- Job: lead a 16 mm cable conduit into a drone's folding arm, so that it slides without catching.
- Motion: the arm folds 90 degrees about a pin 32 mm below its axis. The conduit is fast on the body side and slides 47 mm in the arm.
- Datum: the arm sleeve's hinge face, measured along the arm.
- Sleeve: bore 28 mm from 0 to 13 mm, then 40.1 mm.
- A carbon tube, 40 mm outside and 32 mm inside, is pushed into the wider bore from the far end and then locked.
- Nothing may stand out of the hinge face, which closes metal to metal.
- Dust and damp; no grease.
- 1,200 a year.

As the arm folds, the conduit leaves the sleeve at an angle and rubs over the edge. The guide therefore needs a flared mouth in a slippery material. Acetal runs dry against the conduit and turns easily, so each guide is turned, bored and parted off in one go.

The bore is 18 mm, 2 mm over the conduit, and opens in two cones to 24.8 mm over the last 5 mm. The body is 27.8 mm across, to slip into the 28 mm bore, and its mouth stays 1 mm behind the hinge face.

Folding draws 47 mm of conduit out of the tube and in over the bore's rear edge. A square edge can catch it there, above all if it is ribbed. This edge therefore has a chamfer of 1.5 mm at 45 degrees, which opens it to 21 mm. It is cut through the bore before parting off.

It needs no screw or glue. A flange of 39.5 x 1.5 mm lies on the step in the sleeve, and the carbon tube's end shuts it in.

The part in OpenSCAD (millimetres):

```openscad
// Conduit guide. A bell mouth, over which the conduit slides as the arm folds.
//
// The mouth is at z = 0, 1 mm inside the sleeve's hinge face; the arm runs toward -z.

$fn = 96;

LEAD_BORE = 28;
CONDUIT_D = 16;
GUIDE_BORE = CONDUIT_D + 2;
GUIDE_CHAMFER = 1.5;  // at the bore's rear edge, over which folding draws the conduit in
SEAT_FLOOR = 13;
GUIDE_FLANGE = [39.5, 1.5];  // the tube's end shuts the guide's flange in
GUIDE_SPAN = [1, SEAT_FLOOR + GUIDE_FLANGE[1]];

GUIDE_R_OUT = LEAD_BORE / 2 - 0.1;
GUIDE_L = GUIDE_SPAN[1] - GUIDE_SPAN[0];

// (radius, z), from the mouth down the bore
GUIDE_MOUTH = [
    [GUIDE_R_OUT - 1.5, 0],
    [GUIDE_BORE / 2 + 1.5, -1.5],
    [GUIDE_BORE / 2, -5],
    [GUIDE_BORE / 2, GUIDE_CHAMFER - GUIDE_L],
    [GUIDE_BORE / 2 + GUIDE_CHAMFER, -GUIDE_L]
];

// (radius, z), from the flange back up to the mouth
GUIDE_OUTSIDE = [
    [GUIDE_FLANGE[0] / 2, -GUIDE_L],
    [GUIDE_FLANGE[0] / 2, GUIDE_FLANGE[1] - GUIDE_L],
    [GUIDE_R_OUT, GUIDE_FLANGE[1] - GUIDE_L],
    [GUIDE_R_OUT, -0.5],
    [GUIDE_R_OUT - 0.5, 0]
];

module guide() {
    rotate_extrude()
        polygon(concat(GUIDE_MOUTH, GUIDE_OUTSIDE));
}

guide();
```
